The lifting carriage of a gait trainer has an upright rear plate, 634 wide, 380 high and 8 mm thick, its corners rounded to 4 mm. A lift actuator pushes on a bracket on its rear face, at mid-width and 75 mm above the lower edge. The plate is held at two guides, 270 mm either side of centre. We need a part that keeps the plate's lower edge from bowing between them.

Datum: the plate's centre line and lower edge. Four countersunk M6 clearance holes, entered from behind, lie 20 mm up at 70 and 210 mm either side of centre. The part goes on the front face. All screw heads there are flush up to 50 mm from the edge; above that, some stand proud.

Take 520 N at mid-width, square to the plate. Indoor use. We build 100 a year, one in each.

The load bends the lower edge over a 540 mm span: 520 × 540 / 4 = 70 N m. The part is a plain flat bar along the whole 634 mm width, sawn from 40 × 20 stock in 6061-T6. A folded or milled section would add work without need.

Lying against the plate, the bar adds 26,667 mm⁴ to the 1,707 mm⁴ of the 8 mm strip behind it, nearly 17 times the strip alone. It then takes 94% of the moment, 66 N m, which is 25 MPa at mid-span. 6061-T6 yields at about 240.

Stiffness sets the thickness, not strength. The edge bows 520 × 540³ / (48 × 69,000 × 28,374) = 0.9 mm at mid-span, against 14.5 mm without the bar. A bar 10 mm thick would be strong enough too, at 70 MPa, but the edge would still bow 4.9 mm.

At 40 mm high it stays below the proud screw heads. The four holes lie on its middle line and are tapped M6 right through the 20 mm, so no nuts are needed on the front.

The bar's corners are rounded to 4 mm, like the plate's. Square ones would stand 1.7 mm past the plate's lower corners, where a hand can catch them. All four are rounded, so the bar fits either way up.

CAD program (FreeCAD, mm):

```python
"""Stiffener. The origin is the middle of its front face, 20 mm above the plate's lower edge; y runs up, and z back to the plate."""

import FreeCAD as App
import Part
from FreeCAD import Vector

PLATE_W, PLATE_CORNER = 634, 4
STIFFENER_H, STIFFENER_T, STIFFENER_SCREWS = 40, 20, (-210, -70, 70, 210)
UP = Vector(0, 0, 1)

bar = Part.makeBox(PLATE_W, STIFFENER_H, STIFFENER_T, Vector(-PLATE_W / 2, -STIFFENER_H / 2, 0))
corners = [e for e in bar.Edges if abs(e.BoundBox.ZLength - STIFFENER_T) < 0.01]
bar = bar.makeFillet(PLATE_CORNER, corners)  # no corner stands past the plate's

# M6, tapped through
holes = [Part.makeCylinder(6 / 2, STIFFENER_T, Vector(x, 0, 0), UP) for x in STIFFENER_SCREWS]

result = bar.cut(holes)
Part.show(result)
```
